Hidden in the belly of a small wooden automaton, this piece joins the body to its two supporting bars, its head and its front limbs. 400 a year.

Datum: the belly's floor, z = 0, under the rear pivot; x aft, y across.
- Cross pivots at (x, z): rear bar (0, 2.5), front bar (−27.5, 5.1), neck lever (−33, 5.1). All three are 2 mm plates with Ø2.5 eyes. The bars are 4.5 mm wide, 5.5 at the rear bar's eye, and come from below; the rear one runs on up through the part. They rock about 5° each way, but not about upright: below its pivot the rear bar swings from 3° ahead to 7° aft, the front bar from 2° to 11° aft. The lever comes from ahead and above
- Shoulder blocks turn about upright axes at x = −27, y = ±11.5. Bore Ø3, height 7.4, underside at z = 3.3
- The wooden floor is drilled Ø2.2 at x = −18 and −9
- Room: y ±16, and z up to 9 within y ±5
- Loads: 20 N along the front bar; if a limb is held, 26 N on a steering ball 7 mm outside its shoulder axis
- All pivots removable

Five pieces turn on this one, so I keep all the pivots in one metal part and let the wood hold none of them. It is milled from a brass C360 block.

A spine 8 mm wide and 7.5 mm high carries the three cross pivots. Slots 2.1 mm wide take the 2 mm plates and leave 2.95 mm cheeks. Each right cheek is reamed Ø2.5 and the left one tapped M2 in line. A shoulder screw is then guided on one side and seats on the other without pinching the plate. The bars' slots are 8.6 mm long so that they can rock, and the neck's fork is open ahead.

A cross arm 6 × 3.2 mm reaches the shoulders and is tapped M2 for their screws. Its top at z = 3.2 leaves 0.1 mm under the blocks. At its root, 26 N × 14.5 mm over 10.2 mm³ gives about 37 MPa. Two M2 threads in the spine take screws through the floor.

The model, in build123d:

```python
"""Bracket."""

from build123d import *

LEFT, RIGHT = -1, 1  # the turtle's sides, as the sign of y; the head points to -x
SIDES = (LEFT, RIGHT)
ON_BASE = (Align.CENTER, Align.CENTER, Align.MIN)
M2 = 2
BAR_T = 2
SIDE_PLAY = 0.1
REAR_PIVOT, FRONT_PIVOT, NECK_PIVOT, PIVOT_EYE = (0, 2.5), (-27.5, 5.1), (-33, 5.1), 2.5
BRACKET_X, BRACKET_W, BRACKET_H, BRACKET_ARM = (-35.5, 6.5), 8, 7.5, (6, 3.2)
BRACKET_SLOT, BRACKET_SLOTS, BRACKET_SCREWS, NECK_FORK = 8.6, (0, -27.2), (-18, -9), (-29, 1.5)
FORK_W = BAR_T + SIDE_PLAY
SHOULDER = (-27, 11.5, 6.5)


def across(y, x=0.0, z=0.0, angle=0.0, way=LEFT):
    """Stands a piece with its axis along y, pointing to the side `way`, and its own x at `angle` from x toward z."""
    return Pos(x, y, z) * Rot(0, -angle, 0) * Rot(-90 * way, 0, 0)


def strip(points, width):
    """A flat strip with round ends through points."""
    with BuildSketch(mode=Mode.PRIVATE) as band:
        for a, b in zip(points, points[1:]):
            SlotCenterPoint(((a[0] + b[0]) / 2, (a[1] + b[1]) / 2), b, width)
    return band.sketch


def spine_outline():
    with BuildSketch(mode=Mode.PRIVATE) as shape:
        with Locations((sum(BRACKET_X) / 2, 0)):
            RectangleRounded(BRACKET_X[1] - BRACKET_X[0], BRACKET_W, 1)
    return shape.sketch


def bracket_outline():
    with BuildSketch(mode=Mode.PRIVATE) as shape:
        add(spine_outline())
        add(strip([(SHOULDER[0], side * SHOULDER[1]) for side in SIDES], BRACKET_ARM[0]))
        fillet(vertices().filter_by(lambda v: abs(abs(v.Y) - BRACKET_W / 2) < 0.01 and abs(v.X - SHOULDER[0]) < BRACKET_ARM[0]), 2.5)
    return shape.sketch


with BuildPart() as bracket:
    with BuildSketch():
        add(bracket_outline())
    extrude(amount=BRACKET_ARM[1])
    with BuildSketch():
        add(spine_outline())
    extrude(amount=BRACKET_H)
    with BuildSketch():
        with Locations(*[(x, 0) for x in BRACKET_SLOTS]):
            SlotOverall(BRACKET_SLOT, FORK_W)
        with Locations(*[(SHOULDER[0], side * SHOULDER[1]) for side in SIDES], *[(x, 0) for x in BRACKET_SCREWS]):
            Circle(M2 / 2)
    extrude(amount=BRACKET_H, mode=Mode.SUBTRACT)
    with Locations((NECK_FORK[0], 0, NECK_FORK[1])):  # fork for the neck lever
        Box(15, FORK_W, BRACKET_H, align=(Align.MAX, Align.CENTER, Align.MIN), mode=Mode.SUBTRACT)
    for side, d in ((RIGHT, PIVOT_EYE), (LEFT, M2)):  # each pivot screw is guided in the right cheek and seats on the left one
        with Locations(*[across(0, *spot, way=side) for spot in (REAR_PIVOT, FRONT_PIVOT, NECK_PIVOT)]):
            Cylinder(d / 2, BRACKET_W / 2, align=ON_BASE, mode=Mode.SUBTRACT)

result = bracket.part
```
